Where two halves of a robot base reach the end of their rocking travel, a rubber pad on one half strikes the top edge of a sheet wall on the other. The edge needs something for the pad to land on.

Datum is the pivot axis. The wall is aluminium, 3.04 mm thick. Its top is 19.05 mm above the axis, and it ends 161.5 mm out. The pad's flat face is 19 mm long by 15 mm wide, centred over the wall. At contact the wall has swung up by 18°. Seen from the pad's own half, the face is then level, 69.8 mm above the axis and from 127.3 to 146.3 mm out. It presses with 526 N and should land flat, or it will tear. The other half's parts begin 9 mm from the wall's outer face. Outdoor use, 80 a year.

To land flat, the striking face must slope by the same 18° as the wall has swung. A piece of 6061-T6 flat bar with one mitred end gives that face straight from the saw.

The block is 25 mm long and 16 mm wide. It sits from 136 to 161 mm out along the wall, and its top falls from 10.1 mm above the edge to 2 mm at the outer end. Swung up, the face covers 120 to 146.6 mm out, so the whole pad bears: 526/(19 × 15) = 1.8 MPa.

A slot 3.4 mm wide and 6 mm deep sets it astride the wall. The load then goes down into the sheet on edge, the block can't tip sideways, and it holds its place for welding. It stands 6.5 mm out from the wall's outer face, inside the 9 mm that is free.

CAD program (CadQuery, mm):

```python
"""Stop anvil. Welded astride the wall; z = 0 lies on the wall's top, and x points away from the pivot."""

import math
import cadquery as cq

ROCK = 18
ANVIL_L = 25
ANVIL_W = 16
ANVIL_LAND = 2
ANVIL_SLOT = (3.4, 6)

ANVIL_RISE = ANVIL_L * math.tan(math.radians(ROCK))

half, (width, depth) = ANVIL_L / 2, ANVIL_SLOT
slot = cq.Workplane("XY", origin=(0, 0, -depth)).box(ANVIL_L, width, depth, centered=(True, True, False))
anvil = (
    cq.Workplane("XZ")
    .polyline([(-half, -depth), (half, -depth), (half, ANVIL_LAND), (-half, ANVIL_LAND + ANVIL_RISE)])
    .close()
    .extrude(ANVIL_W / 2, both=True)
    .cut(slot)
)

result = anvil
```
